A loop-lined wrist strap on a therapy glove needs a patch to fasten to, sewn on the back of the cuff, where the cuff's outside is curved to a radius of 33.5 mm. Measured from the cuff's hand end and the wrist's middle line, the strap covers 4 to 30 mm behind that end and comes down on the cuff from about 15 mm off the line toward the thumb, while a hose holder's plate occupies 21 to 34 mm behind the end and 1 to 14 mm off the line toward the little finger. The patch may run forward over the sleeve, a 10 N tug on the hose can reach the closure in shear, and we need 5,000 a year.

Hook tape, 2 mm thick, is the natural mate for a loop lining. It is cut on a steel-rule die and rolled to a radius of 34 mm, so it lies on the cuff without springing up.

The body is 44 mm long and 26 mm wide, with a round front end over the sleeve. The strap comes down farther toward the thumb than the body reaches. A wing of 21 by 8 mm therefore runs out on that side, from 4.5 to 25.5 mm behind the cuff's end, wholly under the strap. These widths, and the notch's below, are as seen from above; on the flat blank, to which the die is made, the body is 26.7 mm wide, the wing 9.3 mm and the notch 10.8 mm. A 10 N tug puts 10 / (21 x 9.3) = 0.05 MPa of shear on the wing, which is to be tested on worn hooks.

On the other side a notch of 5.5 by 10.5 mm clears the hose holder's plate, by 0.8 mm ahead of it and about 0.5 mm beside it.

CAD program (CadQuery, mm):

```python
"""Hook tab. The origin is the middle of the body's underside, 3.5 mm behind the cuff's hand end and 2 mm off the wrist's middle line toward the thumb;
x points away from the hand, y toward the thumb, z out of the cuff."""

import cadquery as cq

TAB_T = 2
radius, length, width = 34, 44, 26
front, rear = 12.5, 2
wing, notch = (21, 8), (5.5, 10.5)  # the strap's loop lining closes on its wing, and its notch clears the hose post's plate

x, y = length / 2, width / 2
outline = (
    cq.Workplane("XY", origin=(0, 0, -radius))
    .polyline([
        (-x, -y),
        (x - notch[0], -y),
        (x - notch[0], -y + notch[1]),
        (x, -y + notch[1]),
        (x, y + wing[1]),
        (x - wing[0], y + wing[1]),
        (x - wing[0], y),
        (-x, y),
    ])
    .close()
    .extrude(2 * radius)
    .edges("|Z exc <X").fillet(rear)
    .edges("|Z and <X").fillet(front)
)

arch = cq.Workplane("YZ", origin=(-length, 0, -radius)).circle(radius).extrude(2 * length)
underside = arch.intersect(outline).faces(">Z").val()

result = cq.Workplane(obj=underside.thicken(TAB_T))
```
